- Grip surface on the front of a robotic hand's palm, and the stop for four fingers that fold down onto it.
- Datum: the centre of the finger fan. The knuckle pins lie at radius 108.5 mm, at -14.3°, -1°, 12.4° and 25.8° from upright; the fingers themselves lean by -11°, 0°, 10° and 19.5°.
- Each knuckle's foot, 17.4 x 17 with 6.5 corners, starts 9 mm inside its pin and must not be pushed aside.
- It is carried by a metal palm cover, which can be recessed by up to 2.2 mm. The pad must end flush with the metal along a 45° line that passes 35 mm from the datum.
- Each finger can press it with 1.5 N m about its pin; grasped objects press with 60 N in all and pull along the fingers.
- Dry room, handled daily.
- 200 a year.

Grip and a soft stop both call for rubber. Nitrile stands up to skin oil and grease, and a simple press mould with a core of the palm's shape suits 200 a year. The pad is bonded to the cover.

It is 1.5 mm thick over the face. Furrows 0.6 wide and 0.3 deep, at 1.75 mm pitch, leave 1.2 mm of solid rubber beneath. They are arcs about the fan's centre, so the ribs lie across the direction in which an object pulls along the fingers.

At the top the rubber wraps 2.2 mm over the metal's edge, with a 1.5 mm round, because the fingers fold over that corner. Notches clear each knuckle's foot by 0.1 mm a side. Along the 45° line the underside is bevelled until the pad runs out flush, so there is no step to catch on.

CAD program (CadQuery, mm):

```python
"""Front pad.

The centre of the finger fan lies at X -7, Z 175. X runs toward the little finger and Z up; the knuckle pins lie at Y 0, and the palm faces -Y.
V runs square to the pad's 45° edge, up toward the fingers, and U along that edge, both from X -28.7, Z 220.
"""

import math
import cadquery as cq

KNUCKLE_SIZE = (17.4, 17)
CORNER_R = 6.5
KNUCKLE_FOOT = 9
FAN_X, FAN_Z, FAN_R, FAN_FIRST, FAN_STEP = -7, 175, 108.5, -14.3, 13.35
LEAN = {"index": -11, "middle": 0, "ring": 10, "little": 19.5}
SWING_X = -28.7
SWING_Z = 220
THUMB_LEAN = 45
WRIST_Z = 178
PALM_ROWS = [(WRIST_Z, -36.5, 36.5, 22.5, 0.55), (212, -43.7, 44.8, 17, 0.81), (246, -44.7, 47.4, 14, 0.91), (280, -42.2, 46.4, 12.6, 0.97)]
PALM_R = 101
PALM_EDGE_R = 1.5
PALM_PAD_T, PALM_PAD_TOP, PAD_LINE_V = 1.5, 2.2, 18.2
PAD_STEP = [(-0.5, 18), (2, 20.5)]  # depth and V of the bevel under the pad's edge
RIB_PITCH, RIB_GAP, RIB_DEPTH, RIB_COUNT, RIB_MARGIN = 1.75, 0.6, 0.3, 36, 3
Y = (0, 1, 0)
FINGERS = {name: cq.Location((FAN_X, 0, FAN_Z), Y, FAN_FIRST + k * FAN_STEP) * cq.Location((0, 0, FAN_R), Y, lean - FAN_FIRST - k * FAN_STEP)
           for k, (name, lean) in enumerate(LEAN.items())}
SWING_AT = cq.Plane(
    origin=(SWING_X, 0, SWING_Z),
    xDir=(math.cos(math.radians(THUMB_LEAN)), 0, math.sin(math.radians(THUMB_LEAN))),
    normal=(0, -1, 0),
)  # X along V, Y along U, Z to the front


def palm_section(z, left, right, depth, fullness):
    """The front half of the palm at one height."""
    middle = (left + right) / 2
    return (
        cq.Workplane("XY", origin=(0, 0, z))
        .moveTo(right, 0)
        .bezier([(right, -fullness * depth), (middle + fullness * (right - middle), -depth), (middle, -depth)], includeCurrent=True)
        .bezier([(middle + fullness * (left - middle), -depth), (left, -fullness * depth), (left, 0)], includeCurrent=True)
        .close()
        .val()
    )


def palm_body(under):
    """The front half of the palm, so far under its skin, with a true plane where the halves meet."""
    sections = [palm_section(z, left + under, right - under, depth - under, full) for z, left, right, depth, full in PALM_ROWS]
    body = cq.Workplane(obj=cq.Solid.makeLoft(sections))
    back = cq.Face.makeFromWires(body.faces(">Y").val().outerWire())
    shell = cq.Shell.makeShell(body.faces("not >Y").vals() + [back])
    return cq.Workplane(obj=cq.Solid.makeSolid(shell))


def fan_disc(radius):
    return cq.Workplane("XZ", origin=(FAN_X, 0, FAN_Z)).circle(radius).extrude(30, both=True)


def shaft_section(under, v):
    """The outline of the palm, so far under its skin, cut square to V."""
    plane = cq.Face.makePlane(400, 400, SWING_AT.toWorldCoords((v, 0)), SWING_AT.xDir)
    return palm_body(under).val().intersect(plane).Faces()[0].outerWire()


def pad_bed():
    bevel = cq.Solid.makeLoft([shaft_section(under, v) for under, v in PAD_STEP], True)
    return palm_body(PALM_PAD_T).intersect(fan_disc(PALM_R - PALM_PAD_TOP)).union(cq.Workplane(obj=bevel))


def pad_furrows():
    rings = []
    for k in range(RIB_COUNT):
        radius = PALM_R - RIB_MARGIN - k * RIB_PITCH
        ring = cq.Workplane("XZ", origin=(FAN_X, 1, FAN_Z)).circle(radius).circle(radius - RIB_GAP).extrude(30)
        rings.append(ring.val())
    return cq.Workplane(obj=cq.Compound.makeCompound(rings)).cut(palm_body(RIB_DEPTH))


def pad_outside():
    thumb_area = cq.Workplane(SWING_AT).center((PAD_LINE_V - 60) / 2, 0).rect(PAD_LINE_V + 60, 200).extrude(30, both=True)
    return (
        palm_body(0)
        .intersect(fan_disc(PALM_R))
        .faces("%CYLINDER")
        .edges("not >Y")
        .fillet(PALM_EDGE_R)
        .cut(thumb_area)
    )


def knuckle_collars():
    width, depth = [s + 0.2 for s in KNUCKLE_SIZE]
    collar = (
        cq.Workplane("XY", origin=(0, 0, -KNUCKLE_FOOT - PALM_PAD_TOP))
        .rect(width, depth)
        .extrude(KNUCKLE_FOOT)
        .edges("|Z")
        .fillet(CORNER_R)
        .val()
    )
    return cq.Workplane(obj=cq.Compound.makeCompound([collar.moved(place) for place in FINGERS.values()]))


def make_front_pad():
    return pad_outside().cut(pad_bed()).cut(knuckle_collars()).cut(pad_furrows())


result = make_front_pad()
```
